Two of these stiffen the corner under a crucible carriage, where a level table 40 mm thick stands out from an upright saddle plate 300 mm wide that reaches 300 mm below the table's underside; both plates are stainless. The table carries 12 kN on an axis 150 mm in front of the saddle, and the crucible, 1,730 mm above the table, must stay within 1 mm of its axis as the load changes. Round that axis hangs a housing flange 270 mm across, and screw heads on the saddle's front reach 134.5 mm to either side of its middle; 400 pieces a year.

Stiffness decides here, not strength. The table alone, 300 x 40 mm, would tilt by F·L²/(2·E·I) = 0.44 mrad under 12 kN. At the crucible, 1,730 mm up, that is 0.75 mm of the 1 mm allowed.

A triangular gusset 260 mm deep cures this. Two of them, 12 mm thick, have a second moment of 35 million mm⁴ at the saddle, against 1.6 million for the table.

Between the screw heads and the saddle's edge there is a strip of 15.5 mm, and 12 mm plate fits into it. The piece reaches 120 mm out under the table and tapers, because the bending moment falls toward the load. Both tips are cut off 20 mm wide, so that the welds do not end on a thin point that melts away.

It is laser-cut from 304L plate, to weld to its stainless neighbours, and is passivated with them.

The model, in CadQuery:

```python
"""Table cheek, drawn upside down: y = 0 is the table's underside and y runs down from it; x = 0 is the saddle's front."""

import cadquery as cq

result = (
    cq.Workplane("XY")
    .workplane(offset=-6)
    .polyline([(0, 0), (120, 0), (120, 20), (20, 260), (0, 260)])
    .close()
    .extrude(12)
)
```
